The robot's eyes need a bright centre that reads from across a classroom. Each eye is a translucent green, dished lens. Measured from the flat at the bottom of the dish: the flat is 9.2 mm across, with a 3.0 mm hole through its middle; the lens is 1.8 mm thick there, and more than 5 mm is free behind it. The dish's rim is 2.0 mm above the flat, and the bezel round it stands another 0.6 mm higher. The pupil must not stand above the bezel, where it would be knocked off. Nothing turns, and the only load is a child's fingernail. It stays in place for good. Two a robot, 120,000 a year.

Colour is the job, so this is an opaque ABS moulding in bright yellow. ABS also takes adhesive well, and the pupil is glued in.

A disc of 9 mm covers the dish's flat and leaves 0.1 mm all round. It is 1.2 mm thick. A rounded square of 5.8 mm with a 0.5 mm chamfer stands on it and brings the height to 2.0 mm. That is level with the lens's rim and 0.6 mm below the bezel, out of a fingernail's way.

A 2.8 mm peg centres the pupil in the 3.0 mm hole; the 0.1 mm gap round it takes glue. The peg is 2.8 mm long, so it passes the lens and ends 1.0 mm behind it.

The mould parts under the disc: peg in one half, face in the other, no slides.

CAD program (build123d, mm):

```python
"""Pupil."""

from build123d import *

DRAFT = 0.6
PLAY = 0.2
PEG_D = 3
PEG_L = 2.8


def discs(d, *spots):
    with BuildSketch() as sketch:
        with Locations(*(spots or [(0, 0)])):
            Circle(d / 2)
    return sketch.sketch


def pads(w, h, *spots, r=0):
    with BuildSketch() as sketch:
        with Locations(*(spots or [(0, 0)])):
            RectangleRounded(w, h, r) if r else Rectangle(w, h)
    return sketch.sketch


def prism(sketch, start, end, draft=DRAFT):
    """Solids of a sketch between two heights; they narrow from start to end."""
    rise = Vector(0, 0, abs(end - start))
    solids = [Solid.extrude_taper(face, rise, draft) if draft else Solid.extrude(face, rise) for face in sketch.faces()]
    return [Pos(0, 0, start) * (solid if end > start else solid.mirror(Plane.XY)) for solid in solids]


def boss(sketch, start, end, draft=DRAFT):
    add(prism(sketch, start, end, draft))


with BuildPart() as part:
    boss(discs(9), 0, 1.2, 3)
    boss(pads(5.8, 5.8, r=1.8), 1.2, 2, 0)
    chamfer(part.faces().sort_by(Axis.Z)[-1].edges(), 0.5)
    boss(discs(PEG_D - PLAY), 0, -PEG_L, 0)

result = part.part
```
